A robot's plastic cover stands on an aluminium deck and must be held there by screws from below, with nothing showing outside. Design the small foot that joins them. Each cover has four, so we need 4,800 a year.

Datum is the line where the cover's inner wall meets the deck. From there the wall rises and leans inward by 2°. The deck has a clearance hole for an M3 screw, 7.2 mm in from that line. Whoever fits the cover can't reach inside, so the thread must be captive in the foot.

The foot will be bonded to the wall. Belts and other parts pass close by. The nearest, a block on the deck beside two of the feet, stands 12.5 mm in from the datum. All four feet must end short of that, and keep within 25 mm of height.

If somebody pulls the cover upward with 100 N, one foot may have to take 50 N. The place is dry.

An angle of sheet steel does this: one leg for the glue, one for the screw. It is laser-cut from 1.52 mm DC01, bent once and zinc-plated.

The upright leans inward by the wall's 2°, so the glue line is even from bottom to top. The upright is 18 mm high and 12 mm wide. Above the bend that leaves about 15 × 12 = 180 mm² for the bond, and 50 N loads it with under 0.3 MPa in shear and 50×7.2/(12×15²/6) = 0.8 MPa in peel.

The foot is 12 mm long, 0.5 mm short of the block, with a 4.2 mm hole at 7.2 mm for a self-clinching M3 nut, which stays in place when the screw comes from below. The hole is drilled after bending, so its distance from the upright doesn't depend on the bend.

Pulled with 50 N, the foot bends at its root with at most 50×7.2 = 360 N mm. Over 12×1.52²/6 = 4.6 mm³ that is 78 MPa, which mild steel carries.

The part in OpenSCAD (millimetres):

```openscad
// Cover bracket.

$fn = 96;
eps = 0.01;

DRAFT = 2;

// BRACKET
t = 1.52;
r = 1.5;
wide = 12;
foot = 12;
high = 18;
hole_x = 7.2;

// CLINCH
clinch_hole = 4.2;

slope = tan(DRAFT);
top = [high * slope, high];
across = t * [cos(DRAFT), -sin(DRAFT)];

// Centre of the bend, shared by its inner and outer radius
bend = (r + t) * [1 / cos(DRAFT) + slope, 1];

function arc(c, r, from, to, n = ceil($fn / 4)) =
    [for (i = [0 : n]) let (a = from + (to - from) * i / n) c + r * [cos(a), sin(a)]];

module hole(d, depth) {
    translate([0, 0, -depth - eps])
        cylinder(d = d, h = depth + 2 * eps);
}

module side() {
    polygon(concat(
        arc(bend, r + t, 180 - DRAFT, 270),
        [[foot, 0], [foot, t]],
        arc(bend, r, 270, 180 - DRAFT),
        [top + across, top]
    ));
}

difference() {
    rotate([90, 0, 0])
        linear_extrude(height = wide, center = true)
            side();
    translate([hole_x, 0, t])
        hole(clinch_hole, t);
}
```
